This is the lifting surface of one of four wings on a 16 g flapping aircraft. The datum lies on the flapping axis, which runs fore and aft, 2.6 mm behind the point where the spar's line crosses it; "aft" is along that axis.

- Beats 30 times a second and gives about a quarter of 19 gf. It needs at least 50 cm² and as little mass as possible.
- Front edge: a round carbon spar, 1.0 mm thick, swept back 4.5°. It is free from 8.0 mm out, where its holder ends, to 99.1 mm, where a tip bead starts.
- A 0.5 mm square batten, 70 mm long, is glued on. It starts 6 mm out and 11 mm aft, at 50° to the span.
- Root: glued to an arm that reaches 7 mm out, 52 to 55 mm aft. A neighbouring ring of 2.65 mm radius turns about the axis there.
- Behind the spar's holder, linkage reaches 5.0 mm out from the axis to this side, as far as 3.6 mm aft.
- The battery starts 70.7 mm aft and is 8.5 mm wide to this side.
- 20 a year, for dry halls.

Mass out on a wing costs force at every beat, so the sheet is polyester film of 23 micron, 32 g/m². The outline encloses about 55 cm², or 0.17 g. It is laser cut flat, which needs no tool and makes a curved edge as easy as a straight one.

The front edge ends in a tab that folds 270° round the spar, so the glue works in shear along 90 mm instead of peeling from a line. The tab runs from 8.8 to 98.5 mm, clear of holder and bead.

The root edge lies 3.0 mm from the flapping axis. That clears the 2.65 mm ring and leaves 4 mm of lap on the arm. Ahead of it the film is cut away for the linkage, with a 2 mm radius in the corner, where a sharp cut would start a tear.

The trailing edge swells to a chord of about 70 mm, with radii of 58 and 64 mm, and leaves nearly 3 mm of film beyond the batten's end. Near the root it stops well ahead of the battery.

CAD program (build123d, mm):

```python
"""Left lower wing film.

The origin is where the spar's line crosses the flapping axis, 2.6 mm ahead of the brief's datum.
x runs out along the swept spar, y aft and square to it, z up. LOWER_WING and ROOT_OPENING count
from the brief's datum instead, as (out from the axis, aft, radius); on_spar converts them.
"""

from math import atan2, cos, degrees, hypot, radians, sin, tan
from build123d import *

SPAR_D = 1.0
SPAR_ROOT = 1.7
FILM_T, HEM_ANGLE, FILM_GLUE = 0.023, 270, 0.02
PIVOT = (0, 0)
ROCKER_T = 2.4
ROCKER_GAP = 2.3
FRONT, REAR = 1, -1  # the rockers, by the side (sign of x) of their lower wing
ROCKER_Y = (ROCKER_GAP + ROCKER_T) / 2
SOCKET_REACH = 4.9
SOCKET_MID = (SPAR_ROOT + SOCKET_REACH) / 2
SWEEP = {FRONT: 4.5, REAR: 3.5}  # leaves the tips 3 apart, so that the beads pass each other when the wings clap
HEM_FROM, HEM_TO, ROOT_EDGE = 8.8, 98.5, 3.0
ROOT_OPENING = [(ROOT_EDGE, 7), (8, 5.5, 2)]
LOWER_WING = [(94, 36, 64), (48, 78, 58), (ROOT_EDGE, 63)]


def polar(origin, length, angle):
    return origin[0] + length * cos(radians(angle)), origin[1] + length * sin(radians(angle))


def heading(a, b):
    return degrees(atan2(b[1] - a[1], b[0] - a[0]))


def turned(point, angle):
    return polar(PIVOT, hypot(*point), heading(PIVOT, point) + angle)


def outline(corners):
    """A face through corners (x, y) or (x, y, radius)."""
    points = [c[:2] for c in corners]
    clockwise = sum((b[0] - a[0]) * (b[1] + a[1]) for a, b in zip(points, points[1:] + points[:1])) > 0
    with BuildSketch() as sketch:
        Polygon(*(points[::-1] if clockwise else points), align=None)
        for x, y, radius in (c for c in corners if len(c) == 3):
            fillet(sketch.vertices().sort_by_distance((x, y, 0))[0], radius)
    return sketch.sketch


HEM_R = SPAR_D / 2 + FILM_GLUE


def hems(shape):
    """From and to of each edge of a film's outline that lies along its rod."""
    boxes = [edge.bounding_box() for edge in shape.edges()]
    return sorted((b.min.X, b.max.X) for b in boxes if b.max.Y < 1e-4)


def spar_origin_y(hand):
    return -hand * ROCKER_Y - SOCKET_MID * tan(radians(SWEEP[hand]))


def on_spar(point, hand):
    """A point of the wing's plan, measured along and across the swept spar."""
    along, across = turned((point[0], point[1] - spar_origin_y(hand)), -SWEEP[hand])
    return (hand * along, across, *point[2:])


def wing_outline(plan, hand):
    return outline([(hand * HEM_FROM, 0), (hand * HEM_TO, 0), *(on_spar(p, hand) for p in plan + ROOT_OPENING)])


shape = wing_outline(LOWER_WING, FRONT)

under = -HEM_R - FILM_T
with BuildPart() as part:
    with BuildSketch(Plane.XY.offset(under)):
        add(shape)
    extrude(amount=FILM_T)
    with BuildSketch(Plane.XZ):
        for start, end in hems(shape):
            with Locations((start, under)):
                Rectangle(end - start, FILM_T, align=Align.MIN)
    revolve(axis=-Axis.X, revolution_arc=HEM_ANGLE)

result = part.part
```
